A robot's sprung rear caster hangs from a carrier that slides up and down on two upright guides, 168 apart.

- Datum: the base plate's top face, on the guide's axis; the floor is 31 below.
- Below: a reamed 10 mm hole in the 4 mm plate, with an M5 screw and washer from underneath.
- Above: a deck with its underside 149 up, a 5.5 hole and an M5 screw.
- The carrier has linear ball bearings with end seals, 10 bore, 19 outside and 55 long. At rest a bearing's lower end is 10 up. It travels 18 higher and must stop 4 lower, on the guide itself.
- Worst load for each guide, with the carrier at its upper stop: 220 N upward, 20 off the axis, and 50 N level at the floor.
- Balls run on it for years. Indoors. 120 a year.

Balls need a hard, round track, so the rod is 100Cr6, turned, induction hardened to 60 HRC and ground to 9.98. Only the track is hardened; the ends stay soft enough for their threads.

The foot is 20 across and 6 high. Its upper face is the lower stop, 10 - 4 = 6 up, and its lower face stands the rod square on the plate. A spigot of 9.95, 3 long, centres it in the reamed hole and stays short of the plate's underside, so the washer pulls the foot down tight.

A foot of 16 would be too narrow a stop: it would meet the bearing's seal, not the steel shell around it, whose wall takes up only the outer 1.5 or so of the 19. So the foot of 20 has a recess 16 across and 0.5 deep in its upper face, around the rod. That clears the seal, and the stop stays 6 up. Nor can a wheel grind the track into a sharp corner at the foot, and it can't pass the recess's rim. So the rod also has a neck 9.5 across, from the recess to 2 above the foot, turned before grinding. The wheel's rounded corner runs out there, and the balls stay above it, behind their seal. The seal itself dips into the neck at the lower stop, so the neck's last 0.5 slopes out to the track and lets it slide back.

The rod ends at 149, under the deck, with M5 threads 11 deep at both ends. Held at both ends, it bends little. Even if one section took the whole moment, 50 x 68.5 + 220 x 20 = 7,800 Nmm, it would see 7,800 / 98 mm³ = 80 MPa, or 7,800 / 78 mm³ = 100 MPa in the neck, which the lower thread hollows out.

CAD program (OpenSCAD, mm):

```openscad
// Guide rod.

$fn = 96;
eps = 0.01;

WALL = 3;  // formed shells
LEDGE_Z = 186;
PLATE = 3;
TAP_DRILL = [[3, 2.5], [4, 3.3], [5, 4.2], [6, 5.0]];
BASE_Z = 27;
BASE_T = 4;
BASE_TOP = BASE_Z + BASE_T;
DECK_TOP = LEDGE_Z - WALL;
DECK_Z = DECK_TOP - PLATE;
SLIP = 0.05;
CASTER_H = 84;
SLIDE_T = 6;
ROD_D = 10;
ROD_FOOT = 20;
ROD_RECESS = [16, 0.5];  // across and deep; the stop meets the bearing's shell, not its seal
ROD_NECK = [9.5, 2];  // across, and its height above the foot; the grinding wheel's corner runs out here
ROD_SPIGOT = 3;
ROD_PLAY = 0.02;
DROOP = 4;
BUSH_L = 55;
BUSH_FLANGE = [30, 6];
SPRING_Z = CASTER_H + SLIDE_T + BUSH_FLANGE[1];
ROD_STEP_Z = SPRING_Z - BUSH_L - DROOP;

// Drills so deep under z = 0.
module hole(d, deep) {
    translate([0, 0, -deep])
        cylinder(d = d, h = deep + eps);
}

// Blind thread, drilled three pitches deeper.
module tapped(size, deep) {
    drill = lookup(size, TAP_DRILL);
    hole(size, deep);
    hole(drill, deep + 3 * (size - drill));
}

// A turned piece, from the corners (diameter, z) of its half section.
module turned(profile) {
    rotate_extrude()
        polygon([for (p = profile) [p[0] / 2, p[1]]]);
}

PILLAR_L = DECK_Z - BASE_TOP;
END_TAP = 11;
EDGE = 0.5;

step = ROD_STEP_Z - BASE_TOP;
d = ROD_D - ROD_PLAY;
spigot = ROD_D - SLIP;
recess = ROD_RECESS[0];
sunk = ROD_RECESS[1];
neck = ROD_NECK[0];
rise = ROD_NECK[1];

difference() {
    turned([
        [0, -ROD_SPIGOT],
        [spigot - 2 * EDGE, -ROD_SPIGOT],
        [spigot, EDGE - ROD_SPIGOT],
        [spigot, 0],
        [ROD_FOOT - 2 * EDGE, 0],
        [ROD_FOOT, EDGE],
        [ROD_FOOT, step],
        [recess, step],
        [recess, step - sunk],
        [neck, step - sunk],
        [neck, step + rise - EDGE],
        [d, step + rise],  // the slope leads the seal back on to the track
        [d, PILLAR_L - EDGE],
        [d - 2 * EDGE, PILLAR_L],
        [0, PILLAR_L]
    ]);
    translate([0, 0, PILLAR_L])
        tapped(5, END_TAP);
    translate([0, 0, -ROD_SPIGOT])
        mirror([0, 0, 1])
            tapped(5, END_TAP);
}
```
